One-handed poultry shears have two crossed levers, each blade and handle in one; this is the lower. Datum: pivot centre, sliding plane z = 0, x to the tips, shears shut.
- Pivot: 7.9 mm shank; 15 mm washer beneath.
- Spring: coil radii 6.45 to 8.75, 2.35 mm deep here; 8 mm leg leaves tangentially at −20°, anticlockwise.
- Stop pin: 2.8 × 4 mm, radius 11.3, −13°, 1.2 mm proud.
- Handle: 5 mm scales each side, 14 mm overall about z = 0; 3.95 mm rivets at (−45, 16), (−90.5, 22), (−136, 13.5).
- Upper blade: edge through (6, −12), (54, −16.1), (100.5, −8.5); bows 0.08 mm down at x = 55, 0.15 at the tip; opens 44°.
- Upper tail: stops the cut at y = 0.5, x −147 to −135.
- Latch: swings round the tail's end, reach 12.7 from (−143.7, −4.2), jaws 4.3 mm.
- Load: 300 N at x = −110. It must hold a bone near the pivot.
- Wet, 75 °C; 60,000 yearly.

The scales leave 4 mm for the handle, centred on z = 0, while the blade must lie below it. I blank 4 mm strip of 420 stainless, step it by 1.75 mm just behind the pivot, harden it and grind the inner face. The blade is then 3.75 mm thick at the pivot.

The neck behind the pivot is about 12.7 mm deep: 300 × 80 / (4 × 12.7² / 6) = 223 MPa, low for hardened steel.

The spring's groove is 3 mm wide and 2.6 mm deep, over a floor of 1.15 mm. The pivot hole is 8 mm, for a running fit.

A notch about 40 mm out traps the bone, where the hand's force is multiplied by 110 / 40 = 2.75. The inner face rises 0.15 mm at the tip to press on the other edge, but is 0.04 mm hollow at the notch's far corner, so that the corner passes under that edge.

The tail's last 6 mm thin by 4° on each face to lead into the latch.

The part in CadQuery (millimetres):

```python
"""Lower half."""

import math
import cadquery as cq

STEEL = 4
GRIND = 0.25  # ground off the inner face at the pivot
BLADE = STEEL - GRIND
TIP, NOTCH_END = 100.5, 48
BOW = 0.15
LOWER_BOW = [(37, 0), (NOTCH_END, -0.04), (TIP, BOW)]  # hollow at the notch's far corner, which must pass under the upper edge
TAPER_FROM, TAPER = 20, 0.7  # the outer face falls toward the tip
EDGE_ANGLE = 60  # the steepest bevel that the grinder gives
TAIL_Y = 0.5  # the tails meet here and stop the cut
LUG_END, LUG_LEAD, LUG_TAPER = -151.5, 6, 4
STEP = STEEL / 2 - GRIND
LOWER_STEP = (154, 27, 20, 6)


def on(a, b, x, r):
    """The corner of radius r at x on the straight from a to b."""
    return x, a[1] + (b[1] - a[1]) * (x - a[0]) / (b[0] - a[0]), r


LOWER_LUG = [(-145, 6.5, 2), (LUG_END, 5.5, 1.5), (LUG_END, TAIL_Y, 1), (-138, TAIL_Y, 1.5)]  # the latch drops in behind its end
LOWER_INSIDE = [(-137.5, 7, 4), (-87, 23.5, 147), (-30, 5, 20)]
LOWER_SPINE = [(-7, -10.5, 25), (28, -17.5, 200), (74, -18.3, 130), (TIP, -8.9, 1.2)]
LOWER_EDGE = [(TIP, -6.5, 1.2), (74, -4.5, 300), (NOTCH_END, 0.5, 3), (40.5, -4, 10), (-16, 18, 12)]  # with the bone notch
LOWER_OUTSIDE = [(-28, 17.5, 20), (-87, 35.5, 150), (-142, 17, 7)]
LOWER = LOWER_LUG + LOWER_INSIDE + LOWER_SPINE + LOWER_EDGE + LOWER_OUTSIDE
LOWER_BEVEL = [on(*LOWER_EDGE[:2], TIP + 3, 0), *LOWER_EDGE[1:4], on(*LOWER_EDGE[3:], 16, 2), (14, 10, 0)]  # underneath
LOWER_RIVETS = [(-45, 16), (-90.5, 22), (-136, 13.5)]
RIVET_HOLE = 4
PIVOT_D = 8
WIRE_W = 2.3
COIL_R = 7.6
LEG = 8
RING_R, GROOVE_W, GROOVE_DEPTH, GROOVE_R, SLOT_FROM = 7.5, 3, 2.6, 0.5, 2.6
LOWER_LEG = -20  # where the lower leg leaves the coil; the upper leaves across from it, so that their side forces largely cancel
STOP_HOLE = 2.9
STOP_DEPTH = 2.8
STOP_R = 11.3
STOP_AT = -13


def rounded(corners, plane="XY", close=True):
    """Straights from corner to corner, each corner with its own radius."""
    line = cq.Workplane(plane)
    for i, (x, y, r) in enumerate(corners):
        draw = line.lineTo if i else line.moveTo
        if r == 0:
            line = draw(x, y)
            continue
        corner = cq.Vector(x, y)
        neighbours = corners[i - 1], corners[(i + 1) % len(corners)]
        back, ahead = [(cq.Vector(*n[:2]) - corner).normalized() for n in neighbours]
        half_angle = back.getAngle(ahead) / 2
        start, end = [corner + d * (r / math.tan(half_angle)) for d in (back, ahead)]
        middle = corner + (back + ahead).normalized() * (r / math.sin(half_angle) - r)
        line = draw(start.x, start.y).threePointArc((middle.x, middle.y), (end.x, end.y))
    return line.close() if close else line


def step_section(step):
    """The stepped strip seen from its edge: the blade off to one side, the tang about z = 0."""
    _, start, slope, radius = step
    half_turn = math.tan(math.radians(slope / 2))
    knee = start + (radius + STEEL / 2) * half_turn
    level = knee + STEP / math.tan(math.radians(slope))
    shift = STEEL / 2 * half_turn
    return rounded(
        [
            (-130, STEEL / 2 - STEP, 0),
            (knee - shift, STEEL / 2 - STEP, radius),
            (level - shift, STEEL / 2, radius + STEEL),
            (180, STEEL / 2, 0),
            (180, -STEEL / 2, 0),
            (level + shift, -STEEL / 2, radius),
            (knee + shift, -STEEL / 2 - STEP, radius + STEEL),
            (-130, -STEEL / 2 - STEP, 0),
        ],
        "XZ",
    )


def groove(plan, depth=GROOVE_DEPTH):
    """What a groove takes out of an inner face; its floor has round corners."""
    return plan.extrude(depth, both=True).faces("<Z").edges().fillet(GROOVE_R)


way, start = LOWER_STEP[:2]
strip = step_section(LOWER_STEP).extrude(150, both=True).rotate((0, 0, 0), (0, 0, 1), way)
half = rounded(LOWER).extrude(STEEL, both=True).intersect(strip)

# Ground inner face with its bow, up to the step
up_to_step = cq.Workplane().box(160, 200, STEEL).translate((start - 80, 0, 0)).rotate((0, 0, 0), (0, 0, 1), way)
ground = (
    cq.Workplane("XZ")
    .polyline([(-60, 1), (-60, 0), *LOWER_BOW, (TIP + 1, 1)])
    .close()
    .extrude(60, both=True)
    .intersect(up_to_step)
)
half = half.cut(ground)

# Taper of the outer face
half = half.cut(
    cq.Workplane()
    .box(200, 60, 2)
    .translate((0, 0, -1))
    .rotate((0, 0, 0), (0, 1, 0), -TAPER)
    .translate((TAPER_FROM, 0, -BLADE))
)

# Bevel of the edge
path, lean = rounded(LOWER_BEVEL, close=False), 1 / math.tan(math.radians(EDGE_ANGLE))
origin = cq.Vector(*LOWER_BEVEL[0][:2])
along = cq.Vector(*LOWER_BEVEL[1][:2]) - origin
bevel = (
    cq.Workplane(cq.Plane(origin, cq.Vector(0, 0, 1).cross(along), along))
    .polyline([(-lean / 2, BOW + 0.5), (STEEL * lean, BOW - STEEL), (-lean / 2, BOW - STEEL)])
    .close()
    .sweep(path, transition="transformed")
)
half = half.cut(bevel)

# Spring groove and the slot for one leg
ring = cq.Workplane().circle(RING_R + GROOVE_W / 2).circle(RING_R - GROOVE_W / 2)
# the leg presses on the slot's outer wall
slot = (
    cq.Workplane()
    .center(COIL_R + WIRE_W / 2 - GROOVE_W / 2, (SLOT_FROM + LEG) / 2)
    .slot2D(LEG - SLOT_FROM + GROOVE_W, GROOVE_W, 90)
)
half = half.cut(groove(ring)).cut(groove(slot).rotate((0, 0, 0), (0, 0, 1), LOWER_LEG))

half = (
    half.pushPoints(LOWER_RIVETS)
    .circle(RIVET_HOLE / 2)
    .cutThruAll()
    .pushPoints([(0, 0)])
    .circle(PIVOT_D / 2)
    .cutThruAll()
    .polarArray(STOP_R, STOP_AT, 360, 1)
    .hole(STOP_HOLE, STOP_DEPTH)
)

# The lug thins toward its end, to lead into the latch
for side in (1, -1):
    half = half.cut(
        cq.Workplane()
        .box(20, 30, 2)
        .translate((0, 0, side))
        .rotate((0, 0, 0), (0, 1, 0), -side * LUG_TAPER)
        .translate((LUG_END + LUG_LEAD, 0, side * STEEL / 2))
    )

result = half
```
